At the end of each drone arm a motor stands above its speed controller. The housing between them carries the one and shelters and cools the other. 1,200 a year.

Datum: where the rotor axis crosses the arm's axis; x outward, z up.

- Below: a clamp flange with its top at z = 23, from x = −86 to 47 and 60 mm wide. Clearance holes for M3 at x = −78, −28 and 26, y = ±26.5.
- Above: the motor's base, flat at z = 48. Four M4 screws on a 22.5 mm radius, at 45° to the axes, reach 6 mm below that face. Its 28 mm bearing bore is open below and centres the motor; a wave spring in it needs a seat at z = 50. The shaft's head, 15.5 mm across, turns in the same bore and reaches down to z = 48.8.
- Motor wires pass at x = 36, y = 12, through a bush for a 13.5 mm hole.
- The rotor, 104 mm across, turns above z = 56.
- Controller: 74 × 42 × 15 mm, from x = −80 to −6. It sheds its heat through its flat top.
- Thrust 215 N, torque 10 N m at peak. Rain and spray.

Heat must leave through the top and the motor must sit true, so I mill the housing from 6061 flat bar, the open side first, and anodise it. At 1,200 a year a die would have to be paid for, and the motor's seat would still need machining.

The roof is 7 mm thick. It gives the motor's M4 screws 6 mm of thread, and each carries 10/(4 × 0.0225) = 111 N at peak torque. It also spreads the heat of the controller, which is bonded under it. The room below is 127 × 46 mm and 18 mm high, 3 mm more than the controller.

The side walls are 7 mm, so that the M3 threads for the flange have 2 mm of metal on each side. The end walls carry no screws and are 3 mm. Eight fins, 2 mm thick and 12 mm high, stand inboard of x = −58, 6 mm clear of the rotor and open to the propeller's downwash. A 27.92 mm ring on the roof centres the motor, and its top at z = 50 is the spring's seat. Its 24 mm bore leaves room for the shaft's head, which turns 0.8 mm above the roof.

CAD program (build123d, mm):

```python
"""Pod housing. Holds the speed controller under its roof, and the motor on a pilot that also seats the bearings' wave spring."""

from build123d import *

PITCH = {3: 0.5, 4: 0.7, 5: 0.8, 6: 1, 8: 1.25}
POD_X, POD_W = (-86, 47), 60
FLANGE_Z = (19, 23)
HOUSING_TOP, HOUSING_ROOF, HOUSING_ROOM, HOUSING_CORNER, HOUSING_THREAD = 48, 7, (127, 46), 3, 8
HOUSING_SCREWS = [(x, y) for x in (-78, -28, 26) for y in (-26.5, 26.5)]
FIN_X, FIN_TOP, FINS, FIN_T, FIN_PITCH = (-86, -58), 60, 8, 2, 6.5
PHASE_HOLE, PHASE_HOLE_D = (36, 12), 13.5
BEARING = (12, 28, 8)  # 6001
BEARING_Z = (51, 59, 67)
WAVE_SPRING = (23.5, 27.7, 1)  # as fitted, 2.5 high when free: keeps the outer rings on their shoulder whatever their widths
PILOT_TOP = BEARING_Z[0] - WAVE_SPRING[2]
BASE_SCREW_R = 22.5
Z = Vector(0, 0, 1)
UP = (Align.CENTER, Align.CENTER, Align.MIN)
DOWN = (Align.CENTER, Align.CENTER, Align.MAX)
CUT = Mode.SUBTRACT


def on(point, normal):
    """A place whose z points along normal."""
    return Plane(origin=point, z_dir=normal).location


def tapped(d, depth):
    """Blind tapped holes at the current places; the tap drill goes three pitches deeper."""
    Cylinder(d / 2, depth, align=DOWN, mode=CUT)
    Cylinder((d - PITCH[d]) / 2, depth + 3 * PITCH[d], align=DOWN, mode=CUT)


POD_MID, POD_LENGTH = sum(POD_X) / 2, POD_X[1] - POD_X[0]
ROOM_TOP = HOUSING_TOP - HOUSING_ROOF
BASE_SCREWS = [Vector(BASE_SCREW_R, 0).rotate(Axis.Z, 45 + 90 * k) for k in range(4)]

with BuildPart() as housing:
    with BuildSketch(Plane.XY.offset(FLANGE_Z[1])):
        with Locations((POD_MID, 0)):
            RectangleRounded(POD_LENGTH, POD_W, HOUSING_CORNER)
    extrude(amount=HOUSING_TOP - FLANGE_Z[1])
    with BuildSketch(Plane.XY.offset(FLANGE_Z[1])):
        with Locations((POD_MID, 0)):
            RectangleRounded(*HOUSING_ROOM, 6.5)
    extrude(amount=ROOM_TOP - FLANGE_Z[1], mode=CUT)
    with Locations((sum(FIN_X) / 2, 0, HOUSING_TOP)), GridLocations(0, FIN_PITCH, 1, FINS):
        Box(FIN_X[1] - FIN_X[0], FIN_T, FIN_TOP - HOUSING_TOP, align=UP)
    with BuildSketch(Plane.XY.offset(HOUSING_TOP)):
        Circle(BEARING[1] / 2 - 0.04)
        Circle(BEARING[1] / 2 - 2, mode=CUT)
    extrude(amount=PILOT_TOP - HOUSING_TOP)
    with BuildSketch(Plane.XY.offset(ROOM_TOP)):
        with Locations(PHASE_HOLE):
            Circle(PHASE_HOLE_D / 2)
        with Locations(*BASE_SCREWS):
            Circle(2)
    extrude(amount=HOUSING_ROOF, mode=CUT)
    with Locations(*[on((x, y, FLANGE_Z[1]), -Z) for x, y in HOUSING_SCREWS]):
        tapped(3, HOUSING_THREAD)

result = housing.part
```
